Under a mower's cutter bar, nine swinging arms hold up the lower knife as it shuttles. Each turns on an upright pivot whose collar, 30 mm across, has its underside 29.5 mm above the ground; an M10 bolt comes down through the pivot. 179 mm ahead of the pivot, a socket in the knife's lug opens downward at 35.5 mm above the ground, and takes the 7 mm point of an M10 screw that the arm carries, with a 5 mm lock nut on top. The arm swings up to 7 degrees either way, 1,200 times a minute. It carries about 160 N down at the socket, from both knives and the springs above. Keep it at least 15 mm off the ground. It works in wet grass and grit. The need is 900 a year.

A flat arm is enough, because pivot and socket both face it from above. It is laser cut from 12 mm S355, then drilled and tapped M10 at both ends. The thickness gives the pivot bolt 12 mm of thread, so no nut hangs below, and leaves 17.5 mm to the ground.

At the pivot, 160 N × 179 mm bends a section of 30 mm less the 10 mm hole: 28,600 / 480 mm³ = 60 MPa. The tip sinks by about 0.4 mm, which the adjustable point screw can take up.

The arm is as wide as the collar at the pivot and tapers to 22 mm at the tip, where less mass has to be thrown back and forth. The lock nut fits under the lug with 1 mm to spare. Rounded ends shed grass.

The model, in build123d:

```python
"""Lower guide arm. The ground is z = 0 and -y is ahead; the pivot stands at x = 0, y = -863."""

from build123d import *

BAR_T = 12
BAR_LOW = 45
BAR_TOP, SOLE_Z = BAR_LOW + BAR_T, BAR_LOW - BAR_T
BOW_R = 75
BOW_W = 26
BOW_Y = -925
PIVOT_Y = {"lower": BOW_Y + BOW_R - BOW_W / 2, "upper": -895}
PIVOT_LIP = 1.5
PIVOT_BOSS_L = 28
PIVOT_COLLAR = 2
ARM_Z = {"lower": SOLE_Z - PIVOT_LIP - PIVOT_COLLAR, "upper": BAR_TOP + PIVOT_BOSS_L + PIVOT_LIP + PIVOT_COLLAR}  # the face that lies on the pivot's collar
ARM_T = 12
ARM_W = 30
ARM_TIP_W = 22
LUG_Y = -1042
Z = Vector(0, 0, 1)


def top(z=0):
    return Plane.XY.offset(z)


def both_sides(half):
    return [*half, *((-p[0], *p[1:]) for p in reversed(half) if p[0])]


def outline(plane, points, corner=fillet):
    """A closed sketch; a point's third size rounds or chamfers that corner."""
    with BuildSketch(plane) as sketch:
        Polygon(*[p[:2] for p in points], align=None)
        for u, v, size in (p for p in points if len(p) > 2):
            corner(sketch.vertices().sort_by_distance((u, v, 0))[0], size)
    return sketch.sketch


def circles(plane, d, points=((0, 0),)):
    with BuildSketch(plane) as sketch:
        with Locations(*points):
            Circle(d / 2)
    return sketch.sketch


def cut(sketch, depth=None):
    """Cuts a sketch into the piece, against its plane's direction, or right through."""
    extrude(sketch, amount=-depth if depth else 4000, both=not depth, mode=Mode.SUBTRACT)


def arm_plan(name, z, root_r):
    rear, tip = PIVOT_Y[name], LUG_Y - ARM_TIP_W / 2
    return outline(top(z), both_sides([(ARM_TIP_W / 2, tip, 8), (ARM_W / 2, rear - ARM_W / 2), (ARM_W / 2, rear + ARM_W / 2, root_r)]))


with BuildPart() as part:
    extrude(arm_plan("lower", ARM_Z["lower"] - ARM_T, 13), amount=ARM_T, dir=Z)
    cut(circles(top(), 10, [(0, LUG_Y), (0, PIVOT_Y["lower"])]))

result = part.part
```
